This is the outer half of a drone arm's folding joint; it carries a carbon tube, 30 mm outside and 27 inside. The datum is the arm's axis, with x outward from the pivot. The pivot is upright, 19.5 mm to the side, and the arm folds 112° toward that side. The inner half offers lugs whose near faces lie 21.7 mm above and below the axis at the pivot, with 6 mm shoulder screws ending in M5 threads 9.5 mm long. On the far side it has a half shell of 34.1 mm bore, out to x = 39.

A locking sleeve closes over both from x = 10 to 63: 38.9 mm bore, then a 10° cone 37 mm across at x = 39, then 35.5 mm at its end. A power lead runs through the middle and swings out on the pivot's side. Lift is 82 N, 376.5 mm out. Outdoors, wet; 3,000 a year.

The lift makes 31 N·m at the pivot, and the sleeve is there to carry it, so this part's main task is to fill the sleeve. One half is a 34 mm barrel that nests in the shell. The other is a plain land of 38.6 mm that ends in the 10° cone, where the sleeve wedges it tight. PA6-GF30 gives the stiffness, and 3,000 a year pay for the mould.

The tube sits 43 mm deep in a seat bored parallel to 30.1 mm, with a glue line of 0.05 mm all round. At the mouth 26 N·m makes a couple of about 0.9 kN over two thirds of that depth. A 4 mm pin crosses head and tube at x = 45, under the sleeve, so it cannot fall out in flight.

Two ears reach 21.2 mm from the axis at the pivot, 0.5 short of the lugs. Bosses behind them are deep enough for 9.5 mm threaded inserts. Short screws leave the middle free, and a 13 mm slot between the ears lets the lead swing out.

The model, in build123d:

```python
"""Hinge head. Outer half of the hinge: a barrel on the tube, a land that the sleeve closes over, and two ears."""

import math
from build123d import *

DRAFT = 0.6  # degrees, on mouldings
LEAN = math.tan(math.radians(DRAFT))
SHUT_OFF = 4  # degrees, where one half of a mould closes on the other
SHUT_LEAN = math.tan(math.radians(SHUT_OFF))
PIVOT_Y = 19.5
INSERT_HOLE = 6.4
EAR_IN, EAR_OUT, EAR_R, EAR_BOSS_IN = 16, 21.4, 6.5, 11.4
FLANGE_X = 5
COLLAR_X = 9
THREAD_END = 39
HEAD_END = 63
THREAD_D = 41
THREAD_ROOT = 38.6
BARREL_D = 34
NOSE_R = 18.5
NOSE_ANGLE = 10
TUBE_D = 30
TUBE_START = 20
MOUTH_D = 35.2  # the barrel beyond the inner half's shell
CROSS_PIN_X = 45
CROSS_PIN_HOLE = 3.95
WIRE_SLOT = 13
CUT = Mode.SUBTRACT


def pin(d, a, b, draft=0.0):
    """A cylinder from a to b; with draft it narrows toward b."""
    way = Vector(b) - Vector(a)
    plane, less = Plane(a, z_dir=way), way.length * math.tan(math.radians(draft))
    return Solid.make_cone(d / 2, d / 2 - less, way.length, plane) if draft else Solid.make_cylinder(d / 2, way.length, plane)


def rod(d, a, b, draft=0.0, mode=Mode.ADD):
    add(pin(d, a, b, draft), mode=mode)


def posts(d, points, z0, z1, draft=0.0, mode=Mode.ADD):
    add([pin(d, (x, y, z0), (x, y, z1), draft) for x, y in points], mode=mode)


def holes(d, points, z0, z1, draft=0.0):
    posts(d, points, z0, z1, draft, CUT)


def outline(points, plane=Plane.XY, corner=0.0):
    """A closed polygon as a sketch, with rounded corners."""
    points = list(points)
    if sum(a[0] * b[1] - b[0] * a[1] for a, b in zip(points, points[1:] + points[:1])) < 0:
        points.reverse()
    with BuildSketch(plane) as sketch:
        Polygon(*points, align=None)
        if corner:
            fillet(sketch.vertices(), corner)
    return sketch.sketch


def both_sides(points, across="x"):
    """Half an outline and its mirror image."""
    other = [(-x, y) if across == "x" else (x, -y) for x, y in reversed(points)]
    return list(points) + [p for p in other if p not in points]


def turned(profile, axis=Axis.Z, mode=Mode.ADD):
    """Revolves (radius, place along the axis) points about z or x."""
    section = outline(profile, Plane.XZ) if axis == Axis.Z else outline([(x, r) for r, x in profile])
    revolve(section.faces(), axis, mode=mode)


def slab(section, x0, x1):
    """A (y, z) section drawn from x0 to x1; both ends lean in from the parting at y = 0."""
    far = 50
    with BuildPart() as length:
        with BuildSketch(Plane.YZ.offset(x0 - 1)):
            add(section)
        extrude(amount=x1 - x0 + 2)
        extrude(outline(both_sides([(x0, 0), (x0 + far * LEAN, far), (x1 - far * LEAN, far), (x1, 0)], "y")), far, both=True, mode=Mode.INTERSECT)
    return length.part


def cheeks(plan, edge_view):
    """A pair of plates above and below the arm's axis; edge_view is the upper one's (y, z) outline."""
    far = 50
    with BuildPart() as pair:
        extrude(plan, far)
        extrude(outline(edge_view, Plane.YZ), far, both=True, mode=Mode.INTERSECT)
        mirror(about=Plane.XY)
    return pair.part


def eye_plan(centre, r, points):
    with BuildSketch() as plan:
        add(outline(points))
        with Locations(centre):
            Circle(r)
    return plan.sketch


def disc(d, side=0):
    """A circle, or its half on one side of y = 0."""
    with BuildSketch() as section:
        Circle(d / 2)
        if side:
            Rectangle(d, d + 2, align=(Align.MIN if side > 0 else Align.MAX, Align.CENTER), mode=Mode.INTERSECT)
    return section.sketch


def nose_radius(x):
    return NOSE_R + (THREAD_END - x) * math.tan(math.radians(NOSE_ANGLE))


def lock_land(side, start):
    """Half of the round that the sleeve closes over; it ends in the cone."""
    back = THREAD_END - 6
    with BuildPart() as land:
        add(slab(disc(THREAD_ROOT, side), start, THREAD_END))
        turned([(nose_radius(back), back), (nose_radius(THREAD_END + 1), THREAD_END + 1), (THREAD_D / 2, THREAD_END + 1)], Axis.X, CUT)
    return land.part


TUBE_SEAT = TUBE_D + 0.1  # with its glue line


def head_core():
    """The way for the wires, and the tube's seat as moulded, with its lead-in."""
    mouth, nose = TUBE_SEAT / 2 - 0.04, FLANGE_X - 1
    with BuildPart() as core:
        turned([(0, nose), (mouth - (HEAD_END - nose) * LEAN, nose), (mouth, HEAD_END - 0.5), (mouth + 0.4, HEAD_END),
                (mouth + 1, HEAD_END + 25), (0, HEAD_END + 25)], Axis.X)
    return core.part


def ear_pin(side, past=0.0):
    """Cores an insert's hole, which is then drilled."""
    return pin(INSERT_HOLE - 0.3 + 2 * past * LEAN, (0, PIVOT_Y, side * (EAR_OUT + past)), (0, PIVOT_Y, side * (EAR_BOSS_IN - 0.5)), DRAFT)


EAR_HEEL = [(FLANGE_X, 0), (FLANGE_X + 1, 0)]


def ear_plan():
    rim = PIVOT_Y + EAR_R
    return eye_plan((0, PIVOT_Y), EAR_R, [*EAR_HEEL, (FLANGE_X + 1, rim), (0, rim), (-3, PIVOT_Y - 5)])


drilled = True

rim = PIVOT_Y + EAR_R
with BuildPart() as head:
    add(slab(disc(BARREL_D), FLANGE_X, THREAD_END + 2))
    add(slab(disc(MOUTH_D), THREAD_END + 0.6, HEAD_END))
    add(lock_land(1, FLANGE_X + 1))
    add(slab(outline(both_sides([(0, EAR_OUT), (rim, EAR_OUT - rim * LEAN)], "y")), FLANGE_X, COLLAR_X))
    past = rim + 1
    add(cheeks(ear_plan(), [*((y, EAR_IN + abs(y - PIVOT_Y) * LEAN) for y in (0, PIVOT_Y, past)), (past, EAR_OUT - past * LEAN), (0, EAR_OUT)]))
    # bosses for the long inserts: the pockets beside them open toward -y, and their faces lean with the mould's step
    boss = eye_plan((0, PIVOT_Y), EAR_R - 0.1, [*EAR_HEEL, (FLANGE_X + 1, PIVOT_Y), (FLANGE_X - 0.5, PIVOT_Y)])
    add(cheeks(boss, [*((y, EAR_BOSS_IN + (y - PIVOT_Y) * SHUT_LEAN) for y in (0, past)), (past, EAR_IN + 1), (0, EAR_IN + 1)]))
    add([ear_pin(side) for side in (1, -1)], mode=CUT)
    add(head_core(), mode=CUT)
    slot = [(5, WIRE_SLOT / 2), (rim, WIRE_SLOT / 2 + 0.5)]
    extrude(outline(both_sides(slot, "y"), Plane.YZ), TUBE_START - 1, mode=CUT)  # the wires swing out here as the arm folds
    if drilled:
        holes(INSERT_HOLE, [(0, PIVOT_Y)], -EAR_OUT, EAR_OUT)
        rod(TUBE_SEAT, (TUBE_START, 0, 0), (HEAD_END, 0, 0), mode=CUT)
        holes(CROSS_PIN_HOLE, [(CROSS_PIN_X, 0)], -MOUTH_D, MOUTH_D)

result = head.part
```
